Steel jaws hold a motorcycle's front wheel on a lift table, and this pad keeps them from slipping on the tyre or marking the rim. It lies on a tube face, 60 mm wide and 298 mm long at its shorter edge. The tube's corners are rounded to 5.5 mm, which leaves 49 mm of the width flat. Six M4 threads are centred on that face, in two rows 34 mm apart with 126 mm between screws. The screw heads are 8 mm across and 3.1 mm high, and must never touch the wheel. Each pad presses with up to 500 N. Oil and damp are usual. Four pads go on each table, which makes 6,000 a year.

Nitrile rubber grips a tyre and stands oil, and 6,000 pads a year pay for a compression mould. The pad measures 294 × 51 mm, nearly the whole face, so it meets tyres of different sizes. Its long edges pass the flat by 1 mm each, where the rounded corner has dropped only 0.1 mm, so the rubber is still backed by steel.

Its top is split into 21 × 3 blocks by grooves 1.5 mm wide and 2 mm deep, which give the tyre edges to grip and the water somewhere to go. The 14 × 17 mm pitch is chosen to suit the screws: each of the six holes falls in the middle of a block.

The pad is 7 mm thick. Counterbores 4 mm deep sink the screw heads 0.9 mm below the surface and leave 3 mm of rubber under them. The sides have 1 degree of draft and the blocks 5, so the pad pulls cleanly from the mould.

The part in FreeCAD (millimetres):

```python
"""Jaw pad."""

import math

import FreeCAD as App
import Part
from FreeCAD import Vector

SIDES = (-1, 1)  # the two rows of screws, either side of the middle
PAD_CELL = (14, 17)
PAD_CELLS = (21, 3)
PAD_THICK = 7
PAD_FLOOR = 3
PAD_GROOVE = 2
PAD_SCREWS = [(i * 9 * PAD_CELL[0], s * PAD_CELL[1]) for i in (-1, 0, 1) for s in SIDES]


def tapered_block(length, width, height, dx, dy):
    """Block centred on the Z axis, each side leaning in by dx or dy at the top."""
    x, y = length / 2, width / 2
    block = Part.makeWedge(-x, 0, -y, -y + dy, -x + dx, x, height, y, y - dy, x - dx)
    block.rotate(Vector(0, 0, 0), Vector(1, 0, 0), 90)
    return block


# base with rounded corners
length = PAD_CELL[0] * PAD_CELLS[0]
width = PAD_CELL[1] * PAD_CELLS[1]
radius = 2
base_height = PAD_THICK - PAD_GROOVE
lean = base_height * math.tan(math.radians(1))

blocks = [
    tapered_block(length, width - 2 * radius, base_height, lean, 0),
    tapered_block(length - 2 * radius, width, base_height, 0, lean),
]
for i, (sx, sy) in enumerate([(1, 1), (-1, 1), (-1, -1), (1, -1)]):
    corner = Part.makeCone(radius, radius - lean, base_height, Vector(0, 0, 0), Vector(0, 0, 1), 90)
    corner.rotate(Vector(0, 0, 0), Vector(0, 0, 1), 90 * i)
    corner.translate(Vector(sx * (length / 2 - radius), sy * (width / 2 - radius), 0))
    blocks.append(corner)
piece = blocks[0].multiFuse(blocks[1:]).removeSplitter()

# gripping studs
lean = PAD_GROOVE * math.tan(math.radians(5))
studs = []
for i in range(PAD_CELLS[0]):
    for j in range(PAD_CELLS[1]):
        stud = tapered_block(PAD_CELL[0] - 1.5, PAD_CELL[1] - 1.5, PAD_GROOVE, lean, lean)
        stud.translate(Vector(
            (i - (PAD_CELLS[0] - 1) / 2) * PAD_CELL[0],
            (j - (PAD_CELLS[1] - 1) / 2) * PAD_CELL[1],
            base_height,
        ))
        studs.append(stud)
piece = piece.multiFuse(studs).removeSplitter()

# counterbored screw holes
for x, y in PAD_SCREWS:
    hole = Part.makeCylinder(2.2, PAD_THICK + 2, Vector(x, y, -1))
    head = Part.makeCylinder(4.3, PAD_THICK - PAD_FLOOR + 1, Vector(x, y, PAD_FLOOR))
    piece = piece.cut(hole).cut(head)

result = piece
Part.show(result)
```
